The part joins a propeller to the motor that hangs above it on a drone. This version serves the rotors that turn clockwise seen from above.

Requirements:
- The motor's flat end face has three M2 threads on a 13 mm circle, and its 4 mm shaft stands out 2 mm in the centre.
- Below come, in order, a drive washer 3 mm thick with an 8 mm hexagonal hole, a propeller hub 10 mm thick with a 6 mm bore, and a 1 mm washer.
- An M6 nut with 11 mm of thread holds the stack. Drag on the propeller must tighten it.
- Torque reaches 0.4 N m, thrust 18.5 N upward, and speed 6,500 rpm, so it must run true.
- The propeller is changed often, outdoors, while this part stays on the motor.
- Quantity: two per aircraft, 240 a year.

Running true at 6,500 rpm calls for turning, and aluminium 6061-T6 keeps the rotor light. A bore of 4.04 mm, 3 mm deep, centres the part on the motor's shaft.

The flange is 17 mm across and 5 mm thick. Three flutes sink the M2 heads and leave 2 mm under them. At 6.5 mm radius the peak torque is 0.4 / 0.0065 = 62 N, about 21 N per screw.

A hexagon 7.9 mm across flats and 2.5 mm high keys the drive washer. It ends below the washer's 3 mm, so the hub bears on the washer and not on the hexagon.

The 6 mm stud is 23.5 mm long. The stack takes 14 mm and leaves 9.5 mm for the nut. Its thread covers the last 13 mm, starting inside the hub, so the nut can always draw tight. It is right-hand, as drag on a clockwise rotor requires.

CAD program (CadQuery, mm):

```python
"""Propeller adapter."""

import math
import cadquery as cq

LEAD_IN = 0.5
SHAFT_D = 4
ADAPTER_D, ADAPTER_T, ADAPTER_EAR, ADAPTER_PCD, FLUTE_D = 17, 5, 2, 13, 5
M2_CLEAR = 2.4
ADAPTER_PILOT = 3
PILOT_PLAY = 0.04
STUD_D = 6
STUD_L = 23.5
DRIVE_HEX, DRIVE_HEX_L, DRIVE_PLAY = 8, 2.5, 0.1  # keys the drive washer to the adapter
HAND_MARK_D = 2.5


def polar(r, angle, x=0, y=0):
    return x + r * math.cos(math.radians(angle)), y + r * math.sin(math.radians(angle))


def turned(outline):
    """A half section through the axis, from radii and heights."""
    return cq.Workplane("XZ").polyline(outline).close()


ADAPTER_SCREWS = [polar(ADAPTER_PCD / 2, 60 + 120 * k) for k in range(3)]
marked = False

tip = -ADAPTER_T - STUD_L
adapter = turned([(0, 0), (ADAPTER_D / 2, 0), (ADAPTER_D / 2, LEAD_IN - ADAPTER_T), (ADAPTER_D / 2 - LEAD_IN, -ADAPTER_T), (STUD_D / 2, -ADAPTER_T),
                  (STUD_D / 2, tip + 0.8), (STUD_D / 2 - 0.8, tip), (0, tip)]).revolve(360, (0, 0, 0), (0, 1, 0))
hex_corner_r = (DRIVE_HEX - DRIVE_PLAY) / 2 / math.cos(math.radians(30))
drive_hex = (
    cq.Workplane("XY", origin=(0, 0, -ADAPTER_T))
    .polyline([polar(hex_corner_r, 30 + 60 * k) for k in range(6)])
    .close()
    .extrude(-DRIVE_HEX_L)
)
underside = cq.Plane(origin=(0, 0, -ADAPTER_T), xDir=(1, 0, 0), normal=(0, 0, -1))
adapter = (
    adapter.union(drive_hex)
    .copyWorkplane(cq.Workplane("XY"))
    .pushPoints([(0, 0)])
    .cskHole(SHAFT_D + PILOT_PLAY, SHAFT_D + 0.6, 90, depth=ADAPTER_PILOT)
    .copyWorkplane(cq.Workplane(underside))
    .pushPoints(ADAPTER_SCREWS)
    .cboreHole(M2_CLEAR, FLUTE_D, ADAPTER_T - ADAPTER_EAR, depth=ADAPTER_T)
)
if marked:  # a dimple in the tip tells the left-hand thread
    adapter = adapter.cut(cq.Workplane(obj=cq.Solid.makeCone(HAND_MARK_D / 2, 0, HAND_MARK_D / 2, pnt=cq.Vector(0, 0, tip))))

result = adapter
```
